Four copper bars cross a 400 V distribution box in front of its back wall. This part ties them together on two insulating posts and holds the barriers between them. Heights count from the box's middle; mm.

- Posts: 40 high from the wall, M8, at heights ±112.5.
- Bars: 30 wide and 10 thick, rear faces 50 from the wall, M8 bolts at ±22.5 and ±67.5.
- Barriers: sheets 2 thick at heights 45, 0 and -45, pushed on from the front. Each has a mouth 28 wide that straddles this part and ends 2 behind the bars' rear plane. This part must keep them upright.
- Load in a fault: up to 2 kN a bar, along this part, with neighbours pushed apart.
- The bars run warm; the surface between them must resist tracking.
- 2,000 a year.

The gap between posts and bars fixes the thickness at 10 mm. GPO-3, a glass-polyester laminate, insulates, resists tracking and stays stiff when warm. A strip is sawn to 260 x 40, then drilled and slotted in one set-up; at this volume that needs no mould.

Six 9 mm holes in line take the posts and bars. At 2 kN an M8 bolt presses its hole with 2,000 / 80 = 25 MPa.

Each barrier sits in two slots 2 mm wide, which run 7 mm in from the edges. That leaves 26 mm of carrier inside the barrier's 28 mm mouth, and the slots grip the sheet on either side. The section there is 26 x 10 mm, and a bar's push pulls it with 2,000 / 260 = 8 MPa. The push also bends it, since the bars' middle plane lies 5 + 5 = 10 mm in front of the section's middle: 2,000 x 10 / (26 x 10² / 6) = 46 MPa more, so 54 MPa in all.

GPO-3 breaks in bending at some 125 MPa cold and at less when warm. 54 MPa leaves over half the cold strength for the warmth and for the slots' round ends, where stress gathers.

The barriers' mouths, which end 2 mm behind the bars' rear faces, would need a groove 2 mm deep across the front. The section would then be 26 x 8 mm, with the bars' middle plane 5 + 2 + 4 = 11 mm in front of its middle. It would carry 2,000 / 208 = 10 MPa of pull and 2,000 x 11 / (26 x 8² / 6) = 79 MPa of bending, and 89 MPa at the sharp root of a groove is too much. So the front stays plain, and the barriers' designer is asked to end the mouths level with the bars' rear faces, 2 mm further forward. Otherwise the sheets would stand 2 mm too far forward.

The slots all run out at an edge, so a plain cutter makes them.

CAD program (OpenSCAD, mm):

```openscad
// Bar carrier, laid flat: x is the height from the box's middle, and z runs forward from the posts' tops.

$fn = 96;

POLE = 45;
PHASES = [for (k = [0:2]) (1.5 - k) * POLE];
NEUTRAL = -1.5 * POLE;
EARTH = -2.5 * POLE;
POLES = [each PHASES, NEUTRAL];
BETWEEN = [for (z = PHASES) z - POLE / 2];
CARRIER = [260, 40, 10];
SLOT_W = 2;  // a barrier's thickness
COMB = 6;
CLEAR = 9;  // M8
eps = 0.01;

// Through holes of diameter d at places along the bar.
module holes(places, d) {
    for (x = places)
        translate([x, 0, -eps])
            cylinder(d = d, h = CARRIER[2] + 2 * eps);
}

// A slot across the bar, with length between the centres of its ends.
module slot(length, width) {
    hull()
        for (s = [-1, 1])
            translate([0, s * length / 2])
                circle(d = width);
}

module carrier() {
    difference() {
        translate([-CARRIER[0] / 2, -CARRIER[1] / 2, 0])
            cube(CARRIER);

        holes([-EARTH, each POLES, EARTH], CLEAR);

        // two slots grip each barrier; the front between them stays plain for strength
        for (x = BETWEEN)
            for (s = [-1, 1])
                translate([x, s * CARRIER[1] / 2, -eps])
                    linear_extrude(CARRIER[2] + 2 * eps)
                        slot(2 * COMB, SLOT_W);
    }
}

carrier();
```
